A monitoring robot needs a friendly, wipeable cover over its camera. Heights count from the cover's lower rim, positions from the neck's axis. Inside the rim sits a base disc 260.8 mm across with an edge 16 mm high; its M4 inserts face outward at 9 mm height, 112, 157, 203 and 248 degrees round from the front. Camera and infrared lamp look forward 45 mm either side of the middle at 90 mm height, each through a smoked oval window 47 x 70 x 2 mm. A microphone stalk with an M8 thread stands on the forehead. On the crown goes a sensor unit 67 x 28 x 110 mm with a 1/4-20 socket below and a lead that must come inside. A knock of 20 N at the unit's top is the worst load. Five are built each year.

The cover must clear the base and reach over camera and lamp, so it is a cylinder of 134 mm radius that runs into a half sphere, about 198 mm high. It is printed in PA12 with 3 mm walls and the crown up, then filled and painted white.

The windows are glued in from inside against a 3 mm ledge, at the floor of sockets 12 mm deep. That keeps fingers and cloths off their edges. The sockets widen outward.

The sensor unit stands in a shallow pocket that keeps it from turning, over a 6 mm floor with a hole for its tripod screw. A 20 N knock from the front pulls that screw with 20 x 110/14 = 157 N, so the floor is twice the wall. A 9 mm hole beside it takes a grommet for the lead.

Inside, a ledge at 16 mm rests on the base. Four M4 screws hold the cover, all in the rear half, so none shows from the front.

The part in CadQuery (millimetres):

```python
"""Head. z = 0 is the floor that the robot stands on, so the cover's lower rim is at z = 428; the front is -y."""

import math
import cadquery as cq

Z = cq.Vector(0, 0, 1)
SIDES = (1, -1)
CLEAR = {3: 3.4, 4: 4.5, 5: 5.5}
WALL = 3
HEAD_R, HEAD_Z, HEAD_RIM = 134, 493, 428
EYE_X, EYE_Z, EYE_W, EYE_H, EYE_SLANT, EYE_SEAT, EYE_T = 49, 521, 41, 64, 38, 122, 2
EYE_MOUTH = (44, 72, -4)  # the socket widens toward its lower, outer end
MIC_ANGLE = 28
MIC_D = 10
BOX_W = 67
BOX_D = 28
BOX_Z = 620
BOX_FLOOR = 6
BOX_LEAD = (44, 42)
SMALL_BUSH_D = 9
BASE_RIM_H = 16
HEAD_SCREW_Z = 437
HEAD_SCREW_R = 130
HEAD_SCREW_ANGLES = (112, 157, 203, 248)


def polar(r, angle, z=0):
    """A point at an angle from the front, counter-clockwise from above."""
    return cq.Vector(r * math.sin(math.radians(angle)), -r * math.cos(math.radians(angle)), z)


def rod(place, d, z0, z1):
    return cq.Workplane(place).workplane(offset=z0).circle(d / 2).extrude(z1 - z0)


def dome(depth):
    r = HEAD_R - depth
    bottom = HEAD_RIM - (1 if depth > 0 else 0)
    middle = r * math.sqrt(0.5)
    return (
        cq.Workplane("YZ")
        .moveTo(0, bottom)
        .lineTo(r, bottom)
        .lineTo(r, HEAD_Z)
        .threePointArc((middle, HEAD_Z + middle), (0, HEAD_Z + r))
        .close()
        .revolve(360, (0, 0, 0), (0, 1, 0))
    )


def eye_places():
    """At the floor of each eye's socket, with y along the oval."""
    rise = EYE_Z - HEAD_Z
    places = []
    for s in SIDES:
        way = cq.Vector(s * EYE_X, -math.sqrt(HEAD_R ** 2 - EYE_X ** 2 - rise ** 2), rise).normalized()
        place = cq.Plane(Z * HEAD_Z + way * EYE_SEAT, Z.cross(way), way)
        places.append(place.rotated((0, 0, s * EYE_SLANT)))
    return places


def oval(place, grow, z0, z1):
    return (
        cq.Workplane(place)
        .workplane(offset=z0)
        .ellipse(EYE_W / 2 + grow, EYE_H / 2 + grow)
        .extrude(z1 - z0)
    )


def eye_socket(place, grow):
    width, height, drop = EYE_MOUTH
    return (
        cq.Workplane(place)
        .ellipse(EYE_W / 2 + grow, EYE_H / 2 + grow)
        .workplane(offset=HEAD_R - EYE_SEAT)
        .center(0, drop)
        .ellipse(width / 2 + grow, height / 2 + grow)
        .loft()
    )


MIC_WAY = polar(math.sin(math.radians(MIC_ANGLE)), 0, math.cos(math.radians(MIC_ANGLE)))
MIC_PLACE = cq.Plane(Z * HEAD_Z + MIC_WAY * (HEAD_R - 0.3), (1, 0, 0), MIC_WAY)
BOX_LEAD_WAY = cq.Vector(*BOX_LEAD, math.sqrt(HEAD_R ** 2 - math.hypot(*BOX_LEAD) ** 2)).normalized()
BOX_GROMMET = cq.Plane(Z * HEAD_Z + BOX_LEAD_WAY * (HEAD_R - WALL), Z.cross(BOX_LEAD_WAY), BOX_LEAD_WAY)


def make_head():
    head = dome(0).cut(dome(WALL))
    for place in eye_places():
        rim = oval(place, 5, -EYE_T, 20).union(eye_socket(place, WALL)).intersect(dome(1))
        head = head.union(rim).cut(eye_socket(place, 0)).cut(oval(place, 3.3, -5, 0))

    # The top box stands in a pocket, on a tripod screw
    holder = (
        cq.Workplane("XY", origin=(0, 0, BOX_Z - BOX_FLOOR))
        .box(BOX_W + 2 * WALL, BOX_D + 2 * WALL, BOX_FLOOR + 20, centered=(True, True, False))
        .intersect(dome(1))
    )
    pocket = (
        cq.Workplane("XY", origin=(0, 0, BOX_Z))
        .rect(BOX_W + 0.6, BOX_D + 0.6)
        .extrude(20)
        .edges("|Z")
        .fillet(6.3)
    )
    head = (
        head.union(holder)
        .cut(pocket)
        .cut(rod("XY", 6.8, BOX_Z - 20, BOX_Z + 1))
        .cut(rod(BOX_GROMMET, SMALL_BUSH_D, -5, 8))
        .cut(rod(BOX_GROMMET, SMALL_BUSH_D + 4, -2, 0))
        .union(rod(MIC_PLACE, 18, -5, -1.5))
        .cut(rod(MIC_PLACE, 8.4, -10, 1))
        .cut(rod(MIC_PLACE, MIC_D + 1, 0, 2))
    )

    # Ledge and screw pads for the head base
    ledge = HEAD_RIM + BASE_RIM_H
    head = head.union(
        cq.Workplane("XZ")
        .polyline([(HEAD_R - 7, ledge), (HEAD_R - 1, ledge), (HEAD_R - 1, ledge + 8), (HEAD_R - 7, ledge + 2)])
        .close()
        .revolve(360, (0, 0, 0), (0, 1, 0))
    )
    for angle in HEAD_SCREW_ANGLES:
        place = cq.Plane(polar(HEAD_SCREW_R, angle, HEAD_SCREW_Z), Z, polar(1, angle))
        pad = (
            cq.Workplane(place)
            .center(HEAD_RIM + 1 - HEAD_SCREW_Z, 0)
            .box(BASE_RIM_H, 10, 2, centered=(False, True, False))
        )
        head = head.union(pad).cut(rod(place, CLEAR[4], -1, 6)).cut(rod(place, 8.4, WALL, 6))
    return head


result = make_head()
```
